When the vehicle swings against its launch cage, the corner of the frame beside the bow must not take the knock. Design the fender for it. There is one to port and one to starboard, and the workshop wants a single spare for both.

With y = 0 at the nose and z = 0 at the floor, the frame's flat outer face shows:
- a level rail, y = -110 to 370, z = 1214 to 1290
- a post under its rear end, y = 294 to 370, down to z = 940
- a lower rail's front end, z = 864 to 940, from y = 294

M8 threads are ready at (y, z) = (-40, 1252), (300, 1252) and (332, 1000). The next fender starts at y = 371. Stay within 30 mm of the frame's face, with nothing that can snag. Seawater; 40 a year.

HDPE slides along steel, does not corrode and weighs nothing in water. The fender is an inverted L, routed from 25.4 mm sheet.

Both legs are as wide as the 76 mm tubes and end with them, the upper one at y = -110 and the other at z = 864. Legs 100 mm wide would stand 24 mm past the tubes on the inner side, and a foot at z = 824 would hang 40 mm free below the lower rail, so that a line could hook behind them. The rear edge at y = 370 leaves 1 mm to the next fender. That fender's designer is asked to round the edges of its front end by 6 mm, so that no square step faces the joint. Outer corners of 10 mm radius, and of 40 mm at the upper rear, give the cage less to catch. They bare up to 4 mm and 17 mm of the tubes; these spots lie 25 mm behind the fender's face, where a flat cage bar does not reach.

The edges of both faces are rounded by 6 mm, as a square edge 25 mm proud of the frame would catch a line. Next to the frame this leaves a groove that takes in no more than half of a 3 mm line. The L's inner corner needs a radius for the router. At 10 mm it stands 4 mm past the tubes, and the rounding leaves no flat ledge there.

Turning the piece over changes its hand, so the three screw holes are countersunk on both faces. Each cone is 4.5 mm deep, which leaves 16 mm of full material between them. Screw heads lie flush on whichever side faces out.

CAD program (build123d, mm):

```python
"""Chin fender."""

from build123d import *

TUBE = 76.2
SLAB = 25.4
CLEAR = {3: 3.2, 4: 4.5, 6: 6.6, 8: 9, 10: 11, 12: 13.5, 16: 18, 20: 22}
FLOAT_Z = 940
CHIN_Z = 1290
CHIN_Y = 370
BEAM_UNDER = FLOAT_Z - TUBE
CHIN_RAIL = (-110, CHIN_Y)
CHIN_SCREWS = [(-40, CHIN_Z - TUBE / 2), (300, CHIN_Z - TUBE / 2), (CHIN_Y - TUBE / 2, FLOAT_Z + 60)]
BLACK = "black plastic"
UP = (0, 0, 1)
DOWN = (0, 0, -1)
PORT = (1, 0, 0)
AFT = (0, 1, 0)
PX = PORT
PY = AFT
SIDES = (-1, 1)
CUT, BASE = Mode.SUBTRACT, (Align.CENTER, Align.CENTER, Align.MIN)
PIECES = {}


def listed(name, entry):
    PIECES[name] = entry
    return lambda function: function


def made(name, material, finish, **more):
    return listed(name, {"folder": name.lower().replace(" ", "_").replace("-", "_"), "material": material, "finish": finish, **more})


def outline(*points):
    """Sketch of a polygon; a third number rounds that corner."""
    with BuildSketch(mode=Mode.PRIVATE) as sketch:
        Polygon(*[p[:2] for p in points], align=None)
        for x, y, r in (p for p in points if len(p) == 3):
            fillet(sketch.vertices().sort_by_distance((x, y, 0))[0], r)
    return sketch.sketch


def prism(sketch, axis, start, end, mode=Mode.ADD):
    """Extrudes a sketch along x (drawn in y, z), y (in x, z) or z (in x, y)."""
    plane, way = {"x": (Plane.YZ.offset(start), PX), "y": (Plane.XZ.offset(-start), PY), "z": (Plane.XY.offset(start), UP)}[axis]
    extrude(plane * sketch, amount=end - start, dir=way, mode=mode)


def bosses(d, length, points, way=UP, mode=Mode.ADD):
    with Locations(*[Plane(origin=p, z_dir=way).location for p in points]):
        Cylinder(d / 2, length, align=BASE, mode=mode)


def holes(d, depth, points, way=DOWN):
    bosses(d, depth, points, way, CUT)


def sunk_holes(depth, points, way=DOWN):
    """Clearance holes for ISO 10642 M8."""
    holes(CLEAR[8], depth, points, way)
    with Locations(*[Plane(origin=p, z_dir=way).location for p in points]):
        Cone(9, CLEAR[8] / 2, 9 - CLEAR[8] / 2, align=BASE, mode=CUT)


@made("Chin fender", "HDPE", BLACK)
def make_chin_fender():
    """Countersunk on both faces, so that it suits either side."""
    front, low, knee = CHIN_RAIL[0], CHIN_Z - TUBE, CHIN_Y - TUBE  # ends with the tubes, so that no line hooks behind it
    with BuildPart() as part:
        prism(outline((front, CHIN_Z, 10), (front, low, 10), (knee, low, 10), (knee, BEAM_UNDER, 10), (CHIN_Y, BEAM_UNDER, 10), (CHIN_Y, CHIN_Z, 40)), "x", -SLAB / 2, SLAB / 2)
        fillet([e for e in part.edges() if abs(e.center().X) > SLAB / 2 - 1], 6)  # the edges of both faces
        for s in SIDES:
            sunk_holes(SLAB, [(s * SLAB / 2, y, z) for y, z in CHIN_SCREWS], (-s, 0, 0))
    return part.part


result = make_chin_fender()
```
